Upper half of a hinge at a wearer's left hip; it ties a removable drive to the belt. Datum: hip axis, outer face z 0, z outward, y up, x rearward.

1. Drive: 77 mm face at z -3.3 on its pads, over a seat floor at z -4. At 34 mm radius: bushes 7.5 × 4 (90, 210, 330 degrees), bedded in epoxy; 8 mm pads, floor z -7.3 (30, 150, 270). Catch-plate screws: x ±42.5, y ±4.25, z -6.7. Magnet 4 × 3 at (15, 52).
2. Bearing sleeve: 54 mm, flange 63 below z -9. Its 65 mm clamp, scalloped 12 mm round bushes and pads, fills z -6 to -4; six screws on 58 mm.
3. Lower half: from z -11.1, groove floor -19.2. Its 10 mm buffers, radius 37, lie 86 degrees either side of upright. Stop at 25.5 degrees back, 95.5 forward.
4. Belt: outer radius 104, z -11 at y 92, leaning in 5.5 degrees. Grip between its layers, 4.5 mm deep, by 2 mm tapes, y 107 to 182.
5. 23 N m, 43 at a stop; 20 yearly.

At 20 a year this shape has to come without tooling. Laser-sintered PA12 gives the ring, arm and curved head in one piece.

The ring is 88 mm across and 10.5 mm thick, stepped for clamp, sleeve and drive. Sintered bores aren't accurate enough to locate a drive, so the bush holes are 8 mm for 7.5 mm bushes, and the epoxy takes up the error.

The stop lug hangs into the lower half's groove between 29.5 and 80.5 degrees, less half a buffer at each end. Those two angles are where the buffers stand at the end positions. Its ends are flat, to meet the buffers squarely, and carry 43 / 0.037 = 1,160 N at worst.

An 8 mm arm leans in to a head only 3 mm thick, so that it lies flat between the belt's layers. The head follows the belt's curve through 100 degrees, about 160 mm, which gives the tapes a long hold against twisting. The neck below it is 70 mm wide.

The part in CadQuery (millimetres):

```python
"""Left hip upper plate."""

import math
import cadquery as cq

HIP_X = 173
HIP_RANGE = (-25, 95)  # from the upright stance
STOP_FREE = 0.5  # the stops' buffers touch so far outside each range
HIP_STOPS = (HIP_RANGE[0] - STOP_FREE, HIP_RANGE[1] + STOP_FREE)
POD_R = 44
POD_THICK = 55
LATCH_SEAT, LATCH_Z = 42.5, 11.8  # flats for the two latches; the levers' pivots
LATCH_GIVE = 0.7  # the pod, which is the removable drive, rides this high on its pads, so that the latches always pull and can pass dead centre
PRINT_PLAY = 0.3
M3_CLEAR = 3.4
FACE_Z = -4  # the floor of the drive's seat; the drive's face rides LATCH_GIVE above it
CAP_OD = 77
LOCATING_PIN_HEAD, LOCATING_PIN_R, LOCATING_PIN_ANGLES = 5, 34, (90, 210, 330)  # the drive pins alone centre the pod; these float, and take the housing's torque
LOCATING_BUSH = (LOCATING_PIN_HEAD, 7.5, 4)  # bore, outside, length
BUSH_FLOAT = 0.5  # the bushes are bedded in epoxy while they sit on the full-size pins of a master pod, which centres them on the pivot
SEAT_PAD_D, SEAT_PAD_T, SEAT_PAD_SQUEEZE, SEAT_PAD_R, SEAT_PAD_ANGLES = 8, 5, 1, LOCATING_PIN_R, (30, 150, 270)
KEY_D = 4
KEY_T = 3
KEY_Y = 52
HIP_KEY_X = 15
LATCH_REACH = 15
LATCH_WIRE = 1.8
CATCH_HOLES = [(6, -4.25), (6, 4.25)]
HOOK_X = LATCH_REACH - LATCH_WIRE
RING_D, RING_T, ARM_WIDE, ARM_T = 88, 10.5, 50, 8
PIVOT_WIDE = 5
CLAMP_T = 2
CLAMP_OD, CLAMP_PCD, CLAMP_BOLTS, SCALLOP_D = 65, 58, 6, 12
SLEEVE_OD, SLEEVE_FLANGE_D, SLEEVE_FLANGE_T, SLEEVE_LIP = 54, 63, 3, 1
LUG_R = 37
LUG_WIDE = 10
LUG_Z = -18.7
LUG_ROOT = 1.5
BUFFER_LONG = 10
BUFFER_ANGLE = 86
HIP_NECK, HIP_NECK_WIDE, HEAD_T, HEAD_Z, HEAD_SPAN = (58, 90), 70, 3, (102, 184), 100  # the T head between the belts
TAPE_T = 2  # hook and loop tape, pressed together
BELT_LOW = 92
BELT_LEAN = 5.5
BELT_SIDE_R, BELT_FRONT_R, BELT_SIDE_SPAN = 104, 205, 55  # an oval of four arcs
BELT_T = 1.5
CORE_T = 1
CORE_Z = (106, 184)
HEAD_DEPTH = BELT_T + CORE_T + TAPE_T
PILOT = {2.2: 1.7, 2.9: 2.3}  # holes for thread-forming screws in plastic


def polar(radius, degrees):
    return radius * math.cos(math.radians(degrees)), radius * math.sin(math.radians(degrees))


LOCATING_PINS = [polar(LOCATING_PIN_R, angle) for angle in LOCATING_PIN_ANGLES]
SEAT_PADS = [polar(SEAT_PAD_R, angle) for angle in SEAT_PAD_ANGLES]
SEAT_PAD_Z = FACE_Z + LATCH_GIVE + SEAT_PAD_SQUEEZE - SEAT_PAD_T
PIVOT_TOP = FACE_Z - CLAMP_T
PIVOT_Z = PIVOT_TOP - PIVOT_WIDE
SLEEVE_Z = PIVOT_Z - SLEEVE_LIP


def rod(z, points, diameter, height):
    """Upright cylinders from a level; a negative height goes down."""
    return cq.Workplane("XY", origin=(0, 0, z)).pushPoints(points).circle(diameter / 2).extrude(height)


def clamp_recess(play=0):
    """Room for the outer clamp's rim, scalloped round the bushes and pads."""
    deep = -CLAMP_T - play
    return rod(FACE_Z, [(0, 0)], CLAMP_OD + 2 * play, deep).cut(rod(FACE_Z, LOCATING_PINS + SEAT_PADS, SCALLOP_D - 2 * play, deep))


def make_stop_lug(turns):
    """Its flat ends meet the buffers squarely at these two turns of the lower plate about z."""
    ends = (90 - BUFFER_ANGLE + max(turns), 90 + BUFFER_ANGLE + min(turns))
    top = 1 - RING_T
    lug = (
        cq.Workplane("XZ")
        .moveTo(LUG_R, (LUG_Z + top) / 2)
        .rect(LUG_WIDE, top - LUG_Z)
        .revolve(ends[1] - ends[0], (0, 0, 0), (0, 1, 0))
        .rotate((0, 0, 0), (0, 0, 1), ends[0])
    )
    buffer = (
        cq.Workplane("YZ")
        .moveTo(0, -1.5 * RING_T)
        .rect(BUFFER_LONG, RING_T)
        .extrude(RING_D / 2)
        .edges("|X")
        .fillet(LUG_ROOT)
    )
    for angle in ends:
        lug = lug.cut(buffer.rotate((0, 0, 0), (0, 0, 1), angle))
    return lug


def make_frame_ring(turns, key_x, root_wide):
    """The ring of a left upper plate: it takes the pod, the bearing's sleeve, the stop lug and the catch plates."""
    ring = cq.Workplane("XY").circle(RING_D / 2).extrude(-RING_T)
    # root of the arm
    ring = ring.union(cq.Workplane("XY").moveTo(0, HIP_NECK[0] / 2).rect(root_wide, HIP_NECK[0]).extrude(-ARM_T))
    corner_y = math.sqrt((RING_D / 2) ** 2 - (root_wide / 2) ** 2)
    ring = (
        ring.edges("|Z")
        .edges(cq.selectors.BoxSelector((-root_wide / 2 - 1, corner_y - 1, -ARM_T), (root_wide / 2 + 1, corner_y + 1, 0)))
        .fillet(25)
    )
    ring = ring.union(make_stop_lug(turns))

    seat, bore, flange = [d / 2 + PRINT_PLAY for d in (CAP_OD, SLEEVE_OD, SLEEVE_FLANGE_D)]
    step = SLEEVE_Z + SLEEVE_FLANGE_T
    ring = ring.cut(
        cq.Workplane("XZ")
        .polyline([(0, 1), (seat + 1.5, 1), (seat, -0.5), (seat, FACE_Z), (bore, FACE_Z), (bore, step), (flange, step), (flange, -RING_T), (0, -RING_T)])
        .close()
        .revolve(360, (0, 0, 0), (0, 1, 0))
    )
    ring = ring.cut(clamp_recess(PRINT_PLAY))
    ring = ring.cut(  # notches for the outer clamp's screws
        cq.Workplane("XY", origin=(0, 0, FACE_Z))
        .polarArray(CLAMP_PCD / 2 - 1, 0, 360, CLAMP_BOLTS)
        .slot2D(2 + M3_CLEAR, M3_CLEAR)
        .extrude(-RING_T)
    )
    ring = ring.cut(rod(FACE_Z, LOCATING_PINS, LOCATING_BUSH[1] + BUSH_FLOAT, -LOCATING_BUSH[2]))
    ring = ring.cut(rod(FACE_Z, LOCATING_PINS, LOCATING_PIN_HEAD + 1, -RING_T - FACE_Z))
    ring = ring.cut(rod(SEAT_PAD_Z, SEAT_PADS, SEAT_PAD_D + 1, FACE_Z - SEAT_PAD_Z))
    ring = ring.cut(rod(0, [(key_x, KEY_Y)], KEY_D + PRINT_PLAY, -KEY_T))

    for way in (1, -1):
        latch = cq.Plane(origin=(way * LATCH_SEAT, 0, LATCH_Z + LATCH_GIVE), xDir=(0, 0, -1), normal=(way, 0, 0))
        ring = ring.cut(cq.Workplane(latch).rect(2 * POD_THICK, POD_R).extrude(5))
        ring = ring.cut(
            cq.Workplane(latch)
            .pushPoints([(HOOK_X + x, y) for x, y in CATCH_HOLES])
            .circle(PILOT[2.2] / 2)
            .extrude(-9.3)
        )
    return ring


def belt_band(depth, thick, half_span, low, high):
    """A layer of the conical belt at the wearer's side, so many degrees to the front and to the back."""
    lean = math.radians(BELT_LEAN)
    inset = (depth + thick / 2) / math.cos(lean) + (low - BELT_LOW) * math.tan(lean)
    radius = BELT_SIDE_R - inset
    rise, shrink = high - low, (high - low) * math.tan(lean)
    dy, dr = thick / 2 * math.sin(lean), thick / 2 * math.cos(lean)
    axis_z = polar(BELT_FRONT_R - BELT_SIDE_R, BELT_SIDE_SPAN)[0] - HIP_X
    return (
        cq.Workplane("YZ", origin=(0, 0, axis_z))
        .polyline([
            (low - dy, radius - dr),
            (low + dy, radius + dr),
            (low + rise + dy, radius - shrink + dr),
            (low + rise - dy, radius - shrink - dr),
        ])
        .close()
        .revolve(2 * half_span, (0, 0, 0), (1, 0, 0))
        .rotate((0, 0, axis_z), (0, 1, axis_z), -half_span)
    )


stem = math.degrees(math.asin(HIP_NECK_WIDE / 2 / (BELT_SIDE_R - HEAD_DEPTH)))

plate = make_frame_ring([-stop for stop in HIP_STOPS], HIP_KEY_X, ARM_WIDE)
head = belt_band(HEAD_DEPTH, HEAD_T, HEAD_SPAN / 2, *HEAD_Z)
neck = belt_band(HEAD_DEPTH - TAPE_T, HEAD_T + 2 * TAPE_T, stem, HIP_NECK[1] - 2, CORE_Z[0] - 0.5)
# the neck starts square to the arm
neck = neck.cut(cq.Workplane("XZ", origin=(0, HIP_NECK[1], 0)).rect(2 * RING_D, 2 * HIP_X).extrude(10))
arm = cq.Solid.makeLoft([plate.faces(">Y").val().outerWire(), neck.faces("<Y").val().outerWire()])

result = plate.union(cq.Workplane(obj=arm)).union(neck).union(head)
```
